- Upright tail surface of a drone. It carries the rudder and the servo that moves it.
- Datum, mm: leading edge of the root; aft and up are positive.
- Root: 307 chord, 24 thick. Top, 274 up: from 152 to 307 aft, 15 thick; a removable cap closes it.
- Post: 8 carbon tube, upright at 186 aft, through the full height.
- Fuselage tongue: 6 × 16, 16 high, at 64 aft; an M3 cross screw goes through it 9 up.
- Rudder: 272 long, on a 3 rod at 226 aft.
- Servo: 32 × 30 × 10, shaft upright at 121 aft, arm level 68 up. The arm works on the right; the case must come out without removing the fin. Its lead and plug enter through the root.
- Cap screw: from the left, 199 aft, 7 below the top.
- Side load: 19 N, about 122 up.
- 3 per year.

The side load gives 19 N × 0.122 m = 2.3 N m at the root. The 8 × 6 mm post takes it at about 67 MPa, so the fin itself can be thin: sintered PA12 with a 0.8 mm skin.

Two webs stiffen the skin. One follows the post's sleeve, and the other slants with the leading edge. Two printed lugs carry the rudder's rod, with ribs that lead their load into both skins. They are drilled to 3.1 mm after printing.

The servo goes into a bay from the left, under a screwed cover. A 30 × 20 mm window on the right gives its arm room.

At the root, a pocket fits over the fuselage tongue, with a head seat on one side for the cross screw and an insert on the other. One screw then holds the fin.

It is printed standing on its root. The open top and two root holes let powder out.

CAD program (build123d, mm):

```python
"""Fin, drawn lying: x runs up, y aft and z to the right. The brief's datum, the leading edge of the root, is at (27, 549, 0)."""

import math
from collections import namedtuple
from build123d import *

SKIN = 0.8  # flying surfaces
WEB = 0.8
EDGE = 1.2  # thickness of trailing edges
FIT = 0.3  # play of tubes and spigots in their seats
GAP = 0.6  # round a control surface
LEAD_IN = 0.4
M3_CLEAR = 3.4
HEAD_CLEAR = 6.4
INSERT_D = 4
INSERT_L = 5
PILOT = 1.7  # for 2.2 mm tapping screws
SEAM = 0.3
WING = [(125, -26, -9, 272, -3, 42, 11), (880, 71, 13, 272, 17, 24, 7)]
TAILPLANE = [(31, 680, -26, 857, -26, 18, 0), (325, 741, -26, 857, -26, 14, 0)]
FIN = [(27, 549, 0, 856, 0, 24, 0), (301, 701, 0, 856, 0, 15, 0)]
Tube = namedtuple("Tube", "y z d bore start end")
OUTER_SPAR = Tube(120, 15, 8, 6, 585, 895)  # rises with the aileron's hinge
FIN_POST = Tube(735, 0, 8, 6, -10, 307)
HINGE_BORE = 3.1  # drilled through after printing
Flap = namedtuple("Flap", "surface y start end knuckles link arm side case rod")
AILERON = Flap(tuple(WING), 224, 501, 879, (610, 770), 565, 145, -1, -1, 78)
ELEVATOR = Flap(tuple(TAILPLANE), 812, 32, 324, (88, 230), 113, 733, -1, 1, 78)
RUDDER = Flap(tuple(FIN), 775, 28, 300, (65, 205), 95, 670, 1, 1, 104)
KNUCKLE_W, KNUCKLE_D = 8, 7
HORN_HOLE, HORN_T = (8, 22), 2.5  # aft of the hinge and out from it
SERVO = (32, 30, 10)  # along its shaft, across, thick
SERVO_OFFSET, SERVO_LUG, SERVO_NECK, ARM_R = 7, 18.5, 4, 16
SERVO_COVER = (36, 45, 1.2)
SERVO_DEPTH = 6.4  # from the skin to the servo's middle
FIN_SERVO_DEPTH, FIN_COVER_DEPTH, FIN_COVER_LIP = 8, 14.6, 8  # the rudder's servo goes in from the left side
FIN_WINDOW = (30, 20)  # its arm stands out of this on the right
ROD_OUT = 3.2
LINK_L = 19
TIP_SCREWS = {AILERON: 168, ELEVATOR: 772, RUDDER: 748}  # y; each holds a tip, and so its hinge rod
TIP_SCREW_IN, TIP_SCREW_SEAT, TIP_TONGUE = 7, 1.6, (8, 5.5, 11.5)  # from the seam; width, from and to under the skin
LEAD_HOLE = 11  # passes a servo's plug
FIN_SCREW, FIN_SCREW_SEAT = (36, 613), 10  # height, y; from the middle
UP, DOWN, LEFT, RIGHT, AFT, FORE = (Vector(v) for v in ((0, 0, 1), (0, 0, -1), (1, 0, 0), (-1, 0, 0), (0, 1, 0), (0, -1, 0)))


def brick(x0, x1, y0, y1, z0, z1):
    (x0, x1), (y0, y1), (z0, z1) = sorted((x0, x1)), sorted((y0, y1)), sorted((z0, z1))
    return Solid.make_box(x1 - x0, y1 - y0, z1 - z0, Plane((x0, y0, z0)))


def peg(a, b, d):
    way = Vector(b) - Vector(a)
    return Solid.make_cylinder(d / 2, way.length, Plane(a, z_dir=way))


def bore(mouth, floor, d):
    """A hole with a lead-in at its mouth."""
    way = (Vector(floor) - Vector(mouth)).normalized()
    return peg(mouth, floor, d) + Solid.make_cone(d / 2 + LEAD_IN + 0.1, d / 2 - 0.1, LEAD_IN + 0.2, Plane(Vector(mouth) - way * 0.1, z_dir=way))


def at(origin, z=UP, x=None):
    return Location(Plane(origin, x_dir=x, z_dir=z))


def station(surface, s):
    """The row of a straight-tapered surface at s."""
    a, b = surface
    return tuple(p + (q - p) * (s - a[0]) / (b[0] - a[0]) for p, q in zip(a, b))


def contour(row, u, side):
    """The point at the share u of the chord: side 1 on top, -1 below, 0 on the camber line (NACA four-digit form)."""
    s, y0, z0, y1, z1, thick, camber = row
    half = 5 * thick * (0.2969 * u**0.5 - 0.126 * u - 0.3516 * u**2 + 0.2843 * u**3 - 0.1036 * u**4) + u * EDGE / 2
    bow = camber * (1 - ((u - 0.4) / (0.4 if u < 0.4 else 0.6)) ** 2)
    return Vector(s, y0 + (y1 - y0) * u, z0 + (z1 - z0) * u + bow + side * half)


def on_skin(surface, s, y, side):
    row = station(surface, s)
    return contour(row, (y - row[1]) / (row[3] - row[1]), side)


def aerofoil(row, wall=0, end=1):
    """The outline of a surface as far aft as the share end of its chord, less a wall."""
    shares = [end * (1 - math.cos(math.pi * k / 24)) for k in range(13)]
    points = [contour(row, shares[abs(k)], math.copysign(1, -k)) for k in range(-12, 13)]
    ways = [(b - a).normalized() for a, b in zip(points[:1] + points, points[1:] + points[-1:])]
    points = [p + LEFT.cross(w) * wall for p, w in zip(points, ways)]
    return Wire([Edge.make_spline(points, parameters=list(range(25))), Edge.make_line(points[-1], points[0])])


def lofted(rows, wall=0, end=1):
    return Solid.make_loft([aerofoil(row, wall, end) for row in rows], ruled=len(rows) == 2)


def panel(surface, s0, s1, wall=0):
    """A straight-tapered stretch of a surface; with a wall, the room inside it."""
    return lofted([station(surface, s0), station(surface, s1)], wall, 0.95 if wall else 1)


def web(surface, s0, s1, y0, y1=None, lean=0):
    """A web along the span, from y0 to y1."""
    a, b = on_skin(surface, s0 - 3, y0, 0), on_skin(surface, s1 + 3, y1 or y0, 0)
    up = Vector(0, math.sin(math.radians(lean)), math.cos(math.radians(lean)))
    side = LEFT.cross(up) * WEB / 2
    return Solid.extrude(Face(Wire.make_polygon([a + up * 40 + side, a + up * 40 - side, a - up * 40 - side, a - up * 40 + side])), b - a)


def hinge(flap, s):
    """The point of a hinge line at s, and the radius of the control surface's nose there."""
    ends = [[on_skin(flap.surface, e, flap.y, side) for side in (1, -1)] for e in (flap.start, flap.end)]
    top, bottom = (a + (b - a) * ((s - flap.start) / (flap.end - flap.start)) for a, b in zip(*ends))
    return (top + bottom) / 2, (top.Z - bottom.Z) / 2


def hinge_axis(flap):
    return (hinge(flap, flap.end)[0] - hinge(flap, flap.start)[0]).normalized()


def on_tube(tube, s):
    rise = hinge_axis(AILERON).Z / hinge_axis(AILERON).X if tube is OUTER_SPAR else 0
    return Vector(s, tube.y, tube.z + rise * (s - tube.start))


def sleeve(tube, s0, s1):
    return peg(on_tube(tube, s0), on_tube(tube, s1), tube.d + FIT + 2 * WEB)


def seat(tube, mouth, floor):
    return bore(on_tube(tube, mouth), on_tube(tube, floor), tube.d + FIT)


def cove(flap, s0, s1, grow=0):
    """The room that a control surface swings in."""
    outlines = []
    for s in (s0, s1):
        centre, r = hinge(flap, s)
        lip, radius = 0.65 * r + grow, r + GAP + grow
        high = math.sqrt(radius**2 - lip**2)
        corners = [centre + Vector(0, y, z) for y, z in ((-lip, -high), (-lip, -40), (120, -40), (120, 40), (-lip, 40), (-lip, high))]
        outlines.append(Wire([Edge.make_three_point_arc(corners[-1], centre + FORE * radius, corners[0]), *Wire.make_polygon(corners, close=False).edges()]))
    return Solid.make_loft(outlines, ruled=True)


def knuckles(flap, s0, s1):
    """The lugs between two stations that carry the hinge rod."""
    lugs = []
    for s in (s for s in flap.knuckles if s0 < s < s1):
        (centre, r), half = hinge(flap, s), hinge_axis(flap) * (KNUCKLE_W / 2)
        root = brick(s - KNUCKLE_W / 2 + 0.3, s + KNUCKLE_W / 2 - 0.3, centre.Y - r - GAP - 0.6, centre.Y, centre.Z - 2.5, centre.Z + 2.5)
        lugs.append(peg(centre - half, centre + half, KNUCKLE_D) + root - bore(centre + half, centre - half * 1.1, HINGE_BORE))
    return lugs


def knuckle_ribs(flap):
    """Ribs that lead the knuckles' loads into both skins."""
    return [brick(s - 0.8, s + 0.8, flap.y - hinge(flap, s)[1] - 8, flap.y, -60, 60) for s in flap.knuckles]


def tip_fixing(flap):
    """Where a tip's screw enters the lower skin (of the fin, the left one): z points out, and x to the tip."""
    axis = hinge_axis(flap)
    return at(on_skin(flap.surface, flap.surface[1][0] - TIP_SCREW_IN, TIP_SCREWS[flap], -1), -axis.cross(AFT), axis)


def screw_boss(fixing):
    half = TIP_TONGUE[0] / 2
    return fixing * brick(-5, TIP_SCREW_IN + 2, -half, half, -TIP_TONGUE[1], 4)


def screw_hole(fixing):
    return [fixing * peg((0, 0, 4), (0, 0, -deep), d) for d, deep in ((2.5, TIP_TONGUE[1] + 1), (4.8, TIP_SCREW_SEAT))]


def cover_sizes(flap):
    """How far a servo's cover lies from the servo's middle, and how far it reaches on over the arm."""
    return (FIN_COVER_DEPTH, FIN_COVER_LIP) if flap is RUDDER else (SERVO_DEPTH, 0)


def linkage(flap):
    """The places of a servo, its cover, arm, rod and horn."""
    axis, pivot = hinge_axis(flap), hinge(flap, flap.link)[0]
    out = axis.cross(AFT) * flap.side
    middle, s = flap.arm + flap.case * SERVO_OFFSET, flap.link - SERVO_NECK - SERVO[0] / 2
    front, centre, rear = (on_skin(flap.surface, s, middle + k * SERVO_COVER[1] / 2, flap.side) for k in (-1, 0, 1))
    along = (rear - front - axis * (rear - front).dot(axis)).normalized()
    normal = axis.cross(along) * flap.side
    case = (front + rear + centre * 2) / 4 - normal * (FIN_SERVO_DEPTH if flap is RUDDER else SERVO_DEPTH)
    case += axis * ((pivot - case).dot(axis) - SERVO_NECK - SERVO[0] / 2)
    shaft = case + axis * (SERVO_NECK + SERVO[0] / 2) - along * (flap.case * SERVO_OFFSET)
    crank = shaft + out * ARM_R
    eye = pivot + AFT * HORN_HOLE[0] + out * HORN_HOLE[1]
    run, cover = (eye - crank).normalized(), at(case, -normal if flap is RUDDER else normal, axis)
    return {
        "pivot": at(pivot, axis, out), "cover": cover, "servo": at(shaft, axis, along * flap.case), "arm": at(shaft, axis, out),
        "screws": [cover * Pos(0, k * SERVO_LUG, cover_sizes(flap)[0] - 2) for k in (1, -1)],
        "rod": at(crank + axis * ROD_OUT, axis, run), "keeper": at(crank - axis * 1.2, -axis, run),
        "horn": at(pivot - axis * (HORN_T / 2), out, AFT), "ball": at(eye + axis * ROD_OUT, axis, -run), "nut": at(eye - axis * HORN_T, -axis, run),
        "lock": at(eye + axis * ROD_OUT - run * LINK_L, -run, axis),
        "lead": at(case - axis * (SERVO[0] / 2), -axis, along),
    }


def servo_block(flap, floor=6.5):
    """What stands round a servo: a ledge for its cover, the walls of its bay, and bosses for its screws."""
    depth, lip = cover_sizes(flap)
    return linkage(flap)["cover"] * (brick(-20, 20 + lip, -24.5, 24.5, depth - 2.7, 25) + [brick(-18.2, 25, -18.2, 18.2, -floor, 25), brick(-5.6, 5.6, -23.2, 23.2, -max(floor, 10.5), 25)])


def servo_bay(flap):
    """Pockets for the case, its lugs, the cover, the arm and the lead."""
    places, (long, wide, thick), (depth, lip) = linkage(flap), SERVO, cover_sizes(flap)
    pockets = [
        brick(-long / 2 - 1, long / 2 + 1, -wide / 2 - 0.4, wide / 2 + 0.4, -thick / 2 - 0.3, 20),
        brick(-4.4, 4.4, -SERVO_LUG - 3.4, SERVO_LUG + 3.4, -1, 20),
        brick(-SERVO_COVER[0] / 2 - SEAM, SERVO_COVER[0] / 2 + lip + SEAM, -SERVO_COVER[1] / 2 - SEAM, SERVO_COVER[1] / 2 + SEAM, depth - SERVO_COVER[2] - SEAM, 20),
        peg((-long / 2, 0, 0), (-23, 0, 0), LEAD_HOLE - 1),
        *(peg((0, k * SERVO_LUG, 0), (0, k * SERVO_LUG, -6.9 if lip else -9.1), PILOT) for k in (1, -1)),
    ]
    swing = [brick(-depth if lip else -4.5, 20, -10, 10, -SERVO_NECK - 0.5, 3.5)]
    if lip:
        swing.append(brick(4, 20, -FIN_WINDOW[0] / 2, FIN_WINDOW[0] / 2, ROD_OUT - 1 - FIN_WINDOW[1] / 2, ROD_OUT - 1 + FIN_WINDOW[1] / 2))
    return [*(places["cover"] * p for p in pockets), *(places["arm"] * p for p in swing)]


start, end, (screw_s, screw_y) = FIN[0][0], FIN[1][0], FIN_SCREW
lead = linkage(RUDDER)["lead"].position
room = panel(FIN, start + 1.5, end + 1, SKIN) - cove(RUDDER, start - 2, end + 2, SKIN)
room -= [
    web(FIN, start, end, FIN_POST.y), web(FIN, start, end, 630, 719), sleeve(FIN_POST, start, end + 2), servo_block(RUDDER, 12), *knuckle_ribs(RUDDER), screw_boss(tip_fixing(RUDDER)),
    brick(start, start + 19, screw_y - 10, screw_y + 10, -5, 5), peg((screw_s, screw_y, -20), (screw_s, screw_y, 20), 10),
]
with BuildPart() as fin:
    add(panel(FIN, start, end))
    add(cove(RUDDER, start - 1, end + 1), mode=Mode.SUBTRACT)
    add(room, mode=Mode.SUBTRACT)
    add(knuckles(RUDDER, start, end))
    add([
        seat(FIN_POST, start, end + 1), brick(start - 1, start + 17, screw_y - 8.3, screw_y + 8.3, -3.2, 3.2),
        peg((start - 1, lead.Y, 0), (start + 3, lead.Y, 0), 12), peg((start - 1, screw_y - 28, 0), (start + 3, screw_y - 28, 0), 10),
    ], mode=Mode.SUBTRACT)
    add([
        peg((screw_s, screw_y, -20), (screw_s, screw_y, 20), M3_CLEAR), peg((screw_s, screw_y, FIN_SCREW_SEAT), (screw_s, screw_y, 20), HEAD_CLEAR),
        peg((screw_s, screw_y, -20), (screw_s, screw_y, INSERT_L - FIN_SCREW_SEAT), INSERT_D),
    ], mode=Mode.SUBTRACT)
    add([*servo_bay(RUDDER), *screw_hole(tip_fixing(RUDDER))], mode=Mode.SUBTRACT)

result = fin.part
```
